Meltwater from a refrigerator's coil has to be caught under the cabinet and evaporate in the warm air behind the condenser. A service technician lifts the vessel out from the rear for cleaning.

Datum: the deck's top, midway between two 6 mm holes that stand 200 mm apart, front to back.

- The deck is 1.5 mm sheet.
- Water drips from a tube of 12 mm, 60 behind the datum and 4 to one side. Its end is 48.5 above the deck.
- Free space: 49 to each side, 133 forward, 129 back.
- At the rear a sill rises 11.5 above the deck. The vessel must pass over it and under the tube.
- It holds at least 0.5 litre and must not wander when the compressor shakes.
- Warm, always wet; 3,000 a year.

An open tray with as much surface as the space allows evaporates fastest, so I make it 92 x 250 mm and shallow. It is injection moulded in polypropylene, which does not mind warm standing water.

The way out sets the height. The pegs must rise 11.5 mm over the sill, and the rim must still pass under the tube at 48.5. With a 30 mm tray on 3 mm pegs the rim reaches 44.5, so 4 mm remains. Brimful it holds about 88 × 246 mm at the rim by 28 deep, less draft: 0.59 litre.

Two pegs under the floor drop into the deck's holes, so no fastener is needed. They are 4 mm at the root, in 6 mm holes, which forgives moulding shrinkage over the 200 mm between them. Walls and floor are 2 mm with 3° of draft. The corners are rounded, which helps both the mould and the sponge.

The part in CadQuery (millimetres):

```python
"""Drain pan."""

import cadquery as cq

PAN = (92, 250, 30)
PAN_PEGS = (-100, 100)
MOULD_T, DRAFT, TUB_R = 2, 3, 7


def tub(length, width, height, inset=0):
    """A drafted solid with its rim on top, or the room a wall within it."""
    rim = (
        cq.Sketch()
        .rect(length - 2 * inset, width - 2 * inset)
        .vertices()
        .fillet(TUB_R - inset)
    )
    return (
        cq.Workplane("XY", origin=(0, 0, height))
        .placeSketch(rim)
        .extrude(inset - height, taper=DRAFT)
        .faces("<Z")
        .edges()
        .fillet(MOULD_T + 1 - inset)
    )


peg = cq.Solid.makeCone(1.6, 2, 3, pnt=cq.Vector(0, 0, -3))
pegs = (
    cq.Workplane("XY")
    .pushPoints([(0, y) for y in PAN_PEGS])
    .eachpoint(lambda loc: peg.moved(loc))
)

pan = tub(*PAN).cut(tub(*PAN, MOULD_T)).union(pegs)

result = pan
```
